The lift batteries of a UAV lie end to end with cross-walls in the boom. A 3 mm gap remains at each end of a battery, and something soft must fill it so that the pack neither rattles nor knocks on the wall. Eight gaps per aircraft, 800 a year.

The pack's end is 53 wide and 23 high. Facing it, the wall offers only an upright bar 10 wide and 19 high; on both sides of the bar are openings for the battery's plug, which must stay free. A pack weighs 620 g and sees 10 g along the boom on launch, which is 61 N. Batteries are changed from below, and the buffer has to stay behind on the wall.

The bar on the wall sets the outline. I make the buffer 8 × 18 mm, just inside the bar's 10 × 19, so it never hangs into the plug openings.

It is soft foam, 4 mm thick, in a 3 mm gap. The 25% squeeze keeps a light hold on the pack and takes up differences in its length. The foam is self-adhesive, so it stays on the wall when a battery comes out. It is cut from sheet by laser, with 3 mm corner radii so that the corners don't peel.

At launch 61 N on 136 mm² is 0.45 MPa, which will squeeze soft foam nearly flat. The wall then carries the load through it. That is acceptable for a short push, but the foam's recovery needs a test.

The part in CadQuery (millimetres):

```python
"""Battery buffer."""

import cadquery as cq

BUFFER = (8, 18, 4)

width, height, thickness = BUFFER
radius = 3

result = cq.Workplane("XY").box(width, height, thickness).edges("|Z").fillet(radius)
```
